- Steers a small drone in cruise; swings 25° each way behind a foam fin.
- Datum: foot of the hinge line, on the fin's left face. The hinge leans 24° aft from vertical.
- The fin is 14 mm thick and 155 mm tall. Its rear flank starts 0.5 mm ahead of the hinge line at the left face and leans 8° forward toward the right face.
- Woven tape, 16 mm wide, hinges the two: one strip across the left face, one folded into the gap.
- A nylon horn is glued in from the right, 34 mm up the hinge. Its blade is 14 x 1.8 mm, from 8 to 22 mm behind the hinge; its foot is 11 mm wide. The rod pulls 26 mm from the left face, with about 1 N in flight.
- The elevator's edge rises to 6 mm below the datum.
- Air speed up to 25 m/s; knocks in handling. 3,000 a year.

The air loads are tiny: a hinge moment of about 0.02 N·m at full throw and top speed. Weight at the very tail and survival of knocks matter more, so the rudder is solid EPP bead foam, steam moulded.

It continues the fin's section, 14 mm thick at the hinge and 3.2 mm at the trailing edge, with about 37 mm of chord from foot to top. The tip is rounded.

The front flank decides the throw. It starts 0.5 mm behind the hinge line and leans 21° aft. With the fin's 8° the groove opens 29°, so the rudder swings its 25° to the right before the flanks meet. To the left the groove only opens. Both flanks are flat, which gives the folded tape a clean bond.

The horn's slot is 14.1 x 1.9 mm and stops 4 mm short of the left face at the hinge, so that skin stays whole under the tape. Behind the tape the face tapers in and leaves only 2 mm of foam at the slot's rear end, a thin spot that the glued blade backs. A seat 11.2 mm wide lets the horn's foot bear on the foam. The bottom edge slopes up toward the rear.

The model, in build123d:

```python
"""Rudder, drawn in the aircraft's axes: X aft, Y to the right, Z up. The brief's datum is at (907, -7, 204)."""

import functools
from math import cos, radians, sin, tan
from build123d import *

CUT, KEEP = Mode.SUBTRACT, Mode.INTERSECT
SIDES = (-1, 1)  # left, right
EDGE = 3.2  # trailing edges of the foam
HORN_T = 1.8
HORN_ROOT = (8, 22)
HORN_FOOT = [(6, 11.7), (28, 9.8)]
HORN_FOOT_W = 11
GROOVE_LEAN = (8, 21)
SHOE_Z = 202.5
SHOE_T = 1.5
FIN_T, FIN_Z = 14, SHOE_Z + SHOE_T
FIN = [(FIN_Z, 800, 944, FIN_T), (344, 906, 1006, FIN_T), (351, 912, 1009, 12.5), (356, 918, 1010, 9), (359, 927, 1008, 4)]
RUDDER_X = 907
RUDDER_RAKE = 24
RUDDER_HORN_UP = 34


def on_y(y):
    """Sketch plane with axes X and Z, facing left."""
    return Plane((0, y, 0), (1, 0, 0), (0, -1, 0))


def on_z(z):
    return Plane.XY.offset(z)


def rect(a0, a1, b0, b1):
    return [(a0, b0), (a1, b0), (a1, b1), (a0, b1)]


def sketch(corners, r=0):
    """A polygon with rounded corners that faces up."""
    face = Face(Wire.make_polygon(corners))
    if face.normal_at().Z < 0:
        face = Face(Wire.make_polygon(corners[::-1]))
    return face.fillet_2d(r, face.vertices()) if r else face


def prism(plane, corners, depth, r=0, draft=0):
    """The sketch extruded from the plane, either way, narrowing by the draft."""
    if depth < 0:
        plane, corners = Plane(plane.origin, plane.x_dir, -plane.z_dir), [(a, -b) for a, b in corners]
    face, way = sketch(corners, r), Vector(0, 0, abs(depth))
    return plane.location * (Solid.extrude_taper(face, way, draft) if draft else Solid.extrude(face, way))


def pocket(plane, corners, depth, r=0, draft=0):
    add(prism(plane, corners, depth, r, draft), mode=CUT)


RAKE = Vector(sin(radians(RUDDER_RAKE)), 0, cos(radians(RUDDER_RAKE)))
RUDDER_FRAME = Plane(Vector(RUDDER_X, -FIN_T / 2, FIN_Z) + RAKE * RUDDER_HORN_UP, (RAKE.Z, 0, -RAKE.X), (0, 1, 0))


def across(frame, along):
    """The sketch plane square to a hinge; it faces the frame's -Y."""
    return Plane(frame.from_local_coords((0, along, 0)), frame.x_dir, -frame.y_dir)


def behind_hinge(frame, moving):
    """All that lies aft of the groove's fixed or moving flank."""
    foot, lean = (0.5, tan(radians(GROOVE_LEAN[1]))) if moving else (-0.5, -tan(radians(GROOVE_LEAN[0])))
    return prism(across(frame, 300), [(foot, -5), (foot, 0), (foot + 30 * lean, 30), (120, 30), (120, -5)], 600)


def horn_slot(frame):
    """The slot for the horn's blade and the seat for its foot."""
    (_, front), (end, rear) = HORN_FOOT
    pocket(frame.offset(EDGE + 0.8), rect(HORN_ROOT[0] - 0.05, HORN_ROOT[1] + 0.05, -HORN_T / 2 - 0.05, HORN_T / 2 + 0.05), 20)
    pocket(across(frame, HORN_FOOT_W / 2 + 0.1), [(0, front), *HORN_FOOT, (end + 0.5, rear + 10), (0, rear + 10)], HORN_FOOT_W + 0.2)


def tail_section(plane, nose, tail, thick, shoulder):
    """Symmetric section in the plane: round nose, parallel flanks as far as the shoulder, then a taper."""
    crest, half = nose + 0.24 * (tail - nose), thick / 2
    edges = [Edge.make_line((tail, EDGE / 2), (tail, -EDGE / 2))]
    for s in SIDES:
        edges += [
            Edge.make_bezier((nose, 0), (nose, s * 0.6 * half), (nose + 0.4 * (crest - nose), s * half), (crest, s * half)),
            Edge.make_line((crest, s * half), (shoulder, s * half)),
            Edge.make_bezier((shoulder, s * half), (shoulder + 0.3 * (tail - shoulder), s * half), (tail, s * EDGE / 2)),
        ]
    return plane.location * Wire(edges)


@functools.cache
def fin_skin():
    sections = [tail_section(on_z(z), nose, tail, thick, tail - 26) for z, nose, tail, thick in FIN]
    return Solid.make_loft(sections[:2], ruled=True).fuse(Solid.make_loft(sections[1:]))


with BuildPart() as part:  # on hinge tape
    add(fin_skin())
    add(behind_hinge(RUDDER_FRAME, True), mode=KEEP)
    pocket(on_y(FIN_T), [(900, FIN_Z - 1), (900, FIN_Z + 1), (960, FIN_Z + 13), (960, FIN_Z - 1)], 2 * FIN_T)
    horn_slot(RUDDER_FRAME)

result = part.part
```
